This plate closes the right end of a brush hood, holds one brush bearing and carries the brush motor.

Datum: middle of the hood's back; y to the glass, z up.
- Hood: 1 mm sheet, outer corners (0, ±56), (44, ±100), (119, ±113), lower dam to (154, −72). Notches 20.4 mm long: mid-back, and 38 mm out along top and floor. The joint must hold water.
- A cap slides over this end. The same cap, turned over, fits the other end. Its M4 screws: (100, ±85), (14, 0).
- Brush axis (125, 0), bristles to y 195. Bearing housing: 30 mm spigot, three M4 on a 24 mm radius at 60°, 180° and 300°.
- Motor, 0.95 kg, inside: axis 100 mm from the brush's, toward the back and 28° down; 26 mm pilot, four M5 on a 42 mm circle. The outside belt pulls 140 N and needs tensioning.
- 20 a year.

It is a flat plate, laser-cut from 2 mm 5052 aluminium, the hood's own alloy, so the two weld well. Twice the hood's thickness suits the motor and the belt's pull.

The outline follows the inside of the hood's back, floor and dam, so the seam can be welded tight all round the gutter. The upper half mirrors the lower, because the one cap has to fit either way up. The front edge stops at y 157, 38 mm behind the bristle tips, which keeps it off the glass when the head is pitched.

Three 20 mm tabs drop into the hood's notches and hold the plate in place for welding.

The bearing housing is centred in a 30.2 mm hole. The motor's pilot and its four screws sit in slots along the line between the two axes, and 3 mm of travel tensions the belt. All M4 holes are 5.4 mm for clinch nuts, since 2 mm of sheet is too thin for a good thread.

CAD program (CadQuery, mm):

```python
"""Drive end plate. y and z are from the middle of the hood's back; x = 0 is the middle of the plate's thickness."""

import math
import cadquery as cq

SIDES = (-1, 1)  # bottom, top
CLEAR = {3: 3.4, 4: 4.5, 5: 5.5, 6: 6.6, 8: 9}  # clearance holes
CLINCH_HOLE = 5.4
PILOT_PLAY = 0.2
HOOD_T = 1
HOOD_R = 2
HOOD_BACK = 56
HOOD_BEVEL = 44
HOOD_FLARE = 10
GUTTER, DAM, NOSE = 76, (54, 60), (158, 26)  # length and turn of the floor's edge, which holds the water and rides over a transom
END_T = 2
END_TAB = 20
CAP_SCREWS = [(100, -85), (100, 85), (14, 0)]
BRUSH_Y = 125
BRUSH_SCREW_R = 24
BRUSH_SPIGOT = (30, 6)
BELT_CENTRES = 100
BELT_ANGLE = 28
BRUSH_MOTOR_PCD = 42
BRUSH_MOTOR_AT = (BRUSH_Y - BELT_CENTRES * math.cos(math.radians(BELT_ANGLE)), -BELT_CENTRES * math.sin(math.radians(BELT_ANGLE)))


def polar(r, angle):
    return r * math.cos(math.radians(angle)), r * math.sin(math.radians(angle))


def ring_of(r, count, start=0):
    return [polar(r, start + k * 360 / count) for k in range(count)]


def step(start, r, angle):
    """The point at r and angle from start."""
    y, z = polar(r, angle)
    return start[0] + y, start[1] + z


def beside(points, t):
    """The corners of the line that runs t to the left of an open line."""
    ways = [(cq.Vector(*b) - cq.Vector(*a)).normalized() for a, b in zip(points, points[1:])]
    lefts = [cq.Vector(-w.y, w.x) for w in (ways[0], *ways, ways[-1])]
    return [(cq.Vector(*p) + (a + b) * (t / (1 + a.dot(b)))).toTuple()[:2] for p, a, b in zip(points, lefts, lefts[1:])]


HOOD_CREASE = (HOOD_BEVEL, HOOD_BACK + HOOD_BEVEL)
GUTTER_CREASE = step(HOOD_CREASE, GUTTER, HOOD_FLARE)
END_HALF = [(NOSE[0], 0), NOSE, step(GUTTER_CREASE, DAM[0], HOOD_FLARE - DAM[1]), GUTTER_CREASE, HOOD_CREASE, (0, HOOD_BACK)]
END_LINE = END_HALF + [(y, -z) for y, z in END_HALF[::-1]]  # the ends stay behind the bristles until the head is pitched 36 degrees


def on_skirt(up, x, along):
    """A place on the hood's top (1) or bottom (-1) facet, z outward."""
    y, z = step(HOOD_CREASE, along, HOOD_FLARE)
    c, d = polar(1, HOOD_FLARE + 90)
    return cq.Plane(origin=(x, y, up * z), xDir=(1, 0, 0), normal=(0, c, up * d))


END_TABS = [cq.Plane(origin=(0, 0, 0), xDir=(1, 0, 0), normal=(0, -1, 0)), *[on_skirt(up, 0, GUTTER / 2) for up in SIDES]]
BRUSH_SCREWS = [(BRUSH_Y + y, z) for y, z in ring_of(BRUSH_SCREW_R, 3, 180)]
BRUSH_MOTOR_SCREWS = [(BRUSH_MOTOR_AT[0] + y, BRUSH_MOTOR_AT[1] + z) for y, z in ring_of(BRUSH_MOTOR_PCD / 2, 4, BELT_ANGLE + 45)]
motor = True

outline = beside(END_LINE, HOOD_T)[1:-1]
face = (
    cq.Sketch()
    .polygon([*outline, outline[0]])
    .vertices()
    .fillet(HOOD_R)
    .reset()
    .push([(BRUSH_Y, 0)])
    .circle((BRUSH_SPIGOT[0] + PILOT_PLAY) / 2, mode="s")
    .reset()
    .push([*BRUSH_SCREWS, *CAP_SCREWS])
    .circle(CLINCH_HOLE / 2, mode="s")
    .reset()
)
if motor:  # slots, to tension the belt
    face = (
        face.push([BRUSH_MOTOR_AT])
        .slot(3, 26.4, BELT_ANGLE, mode="s")
        .reset()
        .push(BRUSH_MOTOR_SCREWS)
        .slot(3, CLEAR[5], BELT_ANGLE, mode="s")
        .reset()
    )

plate = cq.Workplane("YZ").placeSketch(face).extrude(END_T / 2, both=True)
for tab in END_TABS:
    plate = plate.union(cq.Workplane(tab).rect(END_T, END_TAB).extrude(-2 * HOOD_T))

result = plate
```
